An air cylinder with a 100 mm stroke has to swing a gripper's jaw through 54° by turning its 25 mm shaft, and the crank between them is the part wanted. The cylinder lies level and ends in a standard fork with a 16 mm pin, a slot 16.4 mm wide and 32 mm from pin to root; the crank reaches it through an opening 104 mm long and 26 mm wide, with 8 mm corners and centred over the shaft, in a plate that lies 36.5 to 49.2 mm above the shaft's axis. The shaft has an 8 mm hole across it for a pin, level when the jaw is shut. The cylinder pushes with up to 1,870 N at every sack, hundreds of times an hour, in fertilizer dust; two per gripper make 600 a year.

Stroke and swing settle the radius. At 110 mm, 54° moves the pin by 2 × 110 × sin 27° = 99.9 mm, just inside the stroke. The arm leans 27° to one side with the jaw shut and 27° to the other with it open, so the lever is 98 mm at both ends.

The fork sets the thickness at 16 mm. The head round the pin stays inside the fork's 32 mm depth, and the neck clears the plate's opening at both ends of the swing: by nearly 7 mm with the jaw shut, but by only 0.7 mm with it open. That isn't enough. The cylinder's stroke may run 2 mm over its 100, and 1 mm closes the gap; nor can the fork be screwed further onto the rod, whose shoulder its lock nut already meets. So the neck as drawn can strike the plate, and 4 mm must come off its edge away from the cylinder, where it passes the opening. That makes the gap 5 mm, and leaves the neck 36 mm wide there, where it bends with 1,870 × 43 / (16 × 36² / 6) = 23 MPa.

It is milled from 6061-T6. The fork's pin would wear bare aluminium, so its hole is reamed for a bush 18 mm outside. On the shaft an 8 mm pin goes across the 50 mm hub. At 206 N m it presses on the aluminium with about 55 MPa, which a set screw on a smooth shaft couldn't match.

The part in CadQuery (millimetres):

```python
"""Crank, as it stands with the jaw shut: z is the shaft's axis, from one face of the crank, y is up, and the cylinder lies outward, toward -x."""

import math
import cadquery as cq


def polar(r, angle, about=(0, 0)):
    return about[0] + r * math.cos(math.radians(angle)), about[1] + r * math.sin(math.radians(angle))


JAW_SHAFT = 25
JAW_SWING = 54
CRANK = 110
CRANK_THICK = 16
HUB_D = 50
FORK_PIN = 16
CRANK_BUSH = (FORK_PIN, 18, 15)
BUSH_GRIP = 0.03
CROSS_PIN = 8

CRANK_SET = JAW_SWING / 2  # the crank leans this far outward when its jaw is shut
CRANK_PIN = polar(CRANK, 90 + CRANK_SET)

# rounded corners (x, y, radius)
nodes = [
    (HUB_D / 2, -HUB_D / 2, 24),
    (HUB_D / 2, 12, 20),
    (*polar(26, 45 + CRANK_SET, CRANK_PIN), 15),
    (*polar(26, 135 + CRANK_SET, CRANK_PIN), 15),
    (-HUB_D / 2, 12, 14),
    (-HUB_D / 2, -HUB_D / 2, 24),
]

# the plate, with the holes for the shaft and the pivot
piece = (
    cq.Workplane("XY")
    .polyline([node[:2] for node in nodes])
    .close()
    .moveTo(0, 0)
    .circle(JAW_SHAFT / 2)
    .moveTo(*CRANK_PIN)
    .circle((CRANK_BUSH[1] - BUSH_GRIP) / 2)
    .extrude(CRANK_THICK)
)
for x, y, radius in nodes:
    corner = cq.selectors.NearestToPointSelector((x, y, CRANK_THICK / 2))
    piece = piece.edges("|Z").edges(corner).fillet(radius)

# the cross pin's hole, through the hub and the shaft's bore
pin = (
    cq.Workplane("YZ", origin=(-HUB_D / 2, 0, CRANK_THICK / 2))
    .circle(CROSS_PIN / 2)
    .extrude(HUB_D)
)

result = piece.cut(pin)
```
